Four equal pinions stand round one ring gear: one drives it, and three turn the lifting screws of a table. 1,200 a year. Heights from the shaft's shoulder:

- Shaft: 20, ending at 28.5. It has one key 6 x 6 x 25 on a screw and two opposite ones on the drive. A 28 washer clamps the pinion from above.
- Ring gear: module 2.5, 20°, 156 outer teeth, from 11 to 23. Centre distance 225.
- A lip seal runs on the pinion from 2 to 9, on a diameter of 40.
- A fixed plate ends at 9; its bore is 56.
- A fixed ring stands 35 from the pinion's axis.
- Torque on the driving one: 84 N m rated, 136 N m at the peak, for 3 s at most.
- Greased, 100 rpm, frequent reversal.

Centre distance and ring give the tooth count: 225 − 2.5 × 156 / 2 = 30 of pitch radius, or 24 teeth. The tips reach 32.5 and clear the fixed ring by 2.5.

The driving teeth carry 84 / 0.03 = 2.8 kN. Over 12 mm of face that is about 2,800 / (12 × 2.5 × 0.34) = 275 MPa at the root, and 275 × 136 / 84 = 445 MPa at the peak, with reversal, so the teeth are hobbed in 16MnCr5 and case-hardened. They are 13 wide and overlap the ring by 0.5 at each end, 1.5 above the fixed plate.

The hub is 40 across and ground, so it is the seal's running surface too, with a chamfer that leads it into the lip. It is 29 long, 0.5 more than the seat, and thus gets clamped. All pinions have two opposite keyways, so one part serves both shafts. Two keys never share the load evenly and count as 1.5, so the drive's pressure is 8,400 / (1.5 × 19 × 2.5) = 118 MPa, and 191 MPa at the peak. Keys of C45 bear that, as they yield at 340 MPa or more.

CAD program (CadQuery, mm):

```python
"""Lift pinion."""

import math
import cadquery as cq

LEAD_IN = 0.5
KEY_W = 6
KEY_IN_HUB = {6: 2.8, 8: 3.3}
SEAT_D = 20
SEAT_Z = 263
HUB_L = 29
PINION_HUB_D, PINION_EDGE = 40, 1  # the hub runs in the lip seal; lead-in of hub and teeth
PRESSURE_ANGLE, ROOT_BLEND = 20, 0.5  # the pinions' root radius, in modules
LIFT_M = 2.5
LIFT_PINION_TEETH = 24
LIFT_BACKLASH = 0.125
SYNC_Z, SYNC_T = 274, 12
LIFT_PINION_T = 13


def polar(r, degrees):
    return r * math.cos(math.radians(degrees)), r * math.sin(math.radians(degrees))


def involute_half_angle(module, teeth, r, thicker):
    """Half of the angle that an outer tooth fills at radius r, in degrees."""
    pitch_r, alpha = module * teeth / 2, math.radians(PRESSURE_ANGLE)
    at_r = math.acos(min(1, pitch_r * math.cos(alpha) / r))
    return math.degrees((math.pi * module / 2 + thicker) / (2 * pitch_r) + math.tan(alpha) - alpha - math.tan(at_r) + at_r)


def spur_outline(module, teeth, backlash):
    """The outline of a spur gear, with a tooth on +x. Each flank is two arcs above a blended root."""
    pitch_r = module * teeth / 2
    tip, root = pitch_r + module, pitch_r - 1.25 * module
    foot = pitch_r * math.cos(math.radians(PRESSURE_ANGLE))
    steps = 4
    radii = [foot + (tip - foot) * (k / steps) ** 1.5 for k in range(steps + 1)]
    flank = [(r, involute_half_angle(module, teeth, r, -backlash)) for r in radii]
    blend = ROOT_BLEND * module
    foot_half = flank[0][1]
    blend_top = math.sqrt(root * (root + 2 * blend))
    root_from = foot_half + math.degrees(math.asin(blend / (root + blend)))
    pitch = 360 / teeth

    outline = cq.Workplane("XY").moveTo(*polar(foot, -foot_half))
    for k in range(teeth):
        at = k * pitch
        up = [polar(r, at - half) for r, half in flank]
        down = [polar(r, at + half) for r, half in flank]
        following = at + pitch
        outline = (
            outline
            .threePointArc(up[1], up[2])
            .threePointArc(up[3], up[4])
            .threePointArc(polar(tip, at), down[4])
            .threePointArc(down[3], down[2])
            .threePointArc(down[1], down[0])
            .lineTo(*polar(blend_top, at + foot_half))
            .tangentArcPoint(polar(root, at + root_from), relative=False)
            .threePointArc(polar(root, at + pitch / 2), polar(root, following - root_from))
            .tangentArcPoint(polar(blend_top, following - foot_half), relative=False)
            .lineTo(*polar(foot, following - foot_half))
        )
    return outline.close()


LIFT_TEETH_UP = SYNC_Z + (SYNC_T - LIFT_PINION_T) / 2 - SEAT_Z
teeth_top = LIFT_TEETH_UP + LIFT_PINION_T
hub_r, seat_r = PINION_HUB_D / 2, SEAT_D / 2
tip_r = LIFT_M * (LIFT_PINION_TEETH + 2) / 2

# The half section of the blank, as points (radius, z)
blank = (
    cq.Workplane("XZ")
    .polyline([
        (seat_r + LEAD_IN, 0),
        (hub_r - PINION_EDGE, 0),
        (hub_r, PINION_EDGE),
        (hub_r, LIFT_TEETH_UP),
        (tip_r - PINION_EDGE, LIFT_TEETH_UP),
        (tip_r, LIFT_TEETH_UP + PINION_EDGE),
        (tip_r, teeth_top),
        (hub_r, teeth_top),
        (hub_r, HUB_L - LEAD_IN),
        (hub_r - LEAD_IN, HUB_L),
        (seat_r, HUB_L),
        (seat_r, LEAD_IN),
    ])
    .close()
    .revolve(360, (0, 0, 0), (0, 1, 0))
)

gear = spur_outline(LIFT_M, LIFT_PINION_TEETH, LIFT_BACKLASH).extrude(2 * HUB_L)

# Two opposite keyways
keyways = cq.Workplane("XY").rect(SEAT_D + 2 * KEY_IN_HUB[KEY_W], KEY_W).extrude(HUB_L)

result = blank.intersect(gear).cut(keyways)
```
